- The wearer presses this button to set the range or choose the grip of a prosthetic hand.
- Datum: top of the switch's plunger, z = 0, upward. The plunger is 2 mm across and needs 3.4 N.
- The shell above has a 7.2 mm hole. Its outer face crosses the hole at about z = 7.3 and slopes slightly.
- Below, the hole widens to 8.8 mm, up to a ledge at z = 4.0.
- The button goes in from inside, before the shell is closed, and must not fall out or press the switch by itself.
- It should be easy to find by touch. Skin, sweat and light splashes reach it.
- 40 a year.

Silicone suits a part that skin and sweat touch every day, and it feels soft under the finger. Pressed in a two-plate mould, this round shape comes out easily.

The cap is 6.6 mm across, which leaves 0.3 mm all round in the hole, so it doesn't stick. It ends at z = 8.5, about 1.2 mm above the shell at its centre, where a finger finds it. The top edge is rounded by 0.5.

A flange 8.2 mm across and 0.9 thick keeps the cap in. Its upper face lies at z = 3.7, 0.3 below the ledge. The cap therefore floats, and the closed shell doesn't squeeze it onto the switch.

Below the flange a stem tapers from 3.4 to 3.0 mm and stands on the plunger. It is wider than the plunger, so a push a little off centre still works, and short enough at 2.8 mm not to buckle under 3.4 N.

CAD program (CadQuery, mm):

```python
"""Setting button, upright about z. The top of the switch's plunger, z = 0 in the brief, lies at z = 11.7 here."""

import cadquery as cq

DISH_Y = 9
BUTTONS = {"power": (-65, DISH_Y, 9.6), "range": (-57.5, DISH_Y + 8.7, 6.6), "grip": (-57.5, DISH_Y - 8.7, 6.6)}  # x, y, diameter
SETTING_TOP = 20.2
BUTTON_SEAT = 15.4
BUTTON_FLANGE = 0.9
BOARD_Z = 9
BOARD_T = 1.2
SWITCH = (5.2, 1.5)

BOARD_TOP = BOARD_Z + BOARD_T
d = BUTTONS["range"][2]
top = SETTING_TOP

foot = BOARD_TOP + SWITCH[1]
cap = (
    cq.Workplane("XZ")
    .polyline([
        (0, foot),
        (1.5, foot),
        (1.7, BUTTON_SEAT - BUTTON_FLANGE),
        (d / 2 + 0.8, BUTTON_SEAT - BUTTON_FLANGE),
        (d / 2 + 0.8, BUTTON_SEAT),
        (d / 2, BUTTON_SEAT),
        (d / 2, top),
        (0, top),
    ])
    .close()
    .revolve(360, (0, 0), (0, 1))
    .faces(">Z")
    .edges()
    .fillet(0.5)
)

result = cap
```
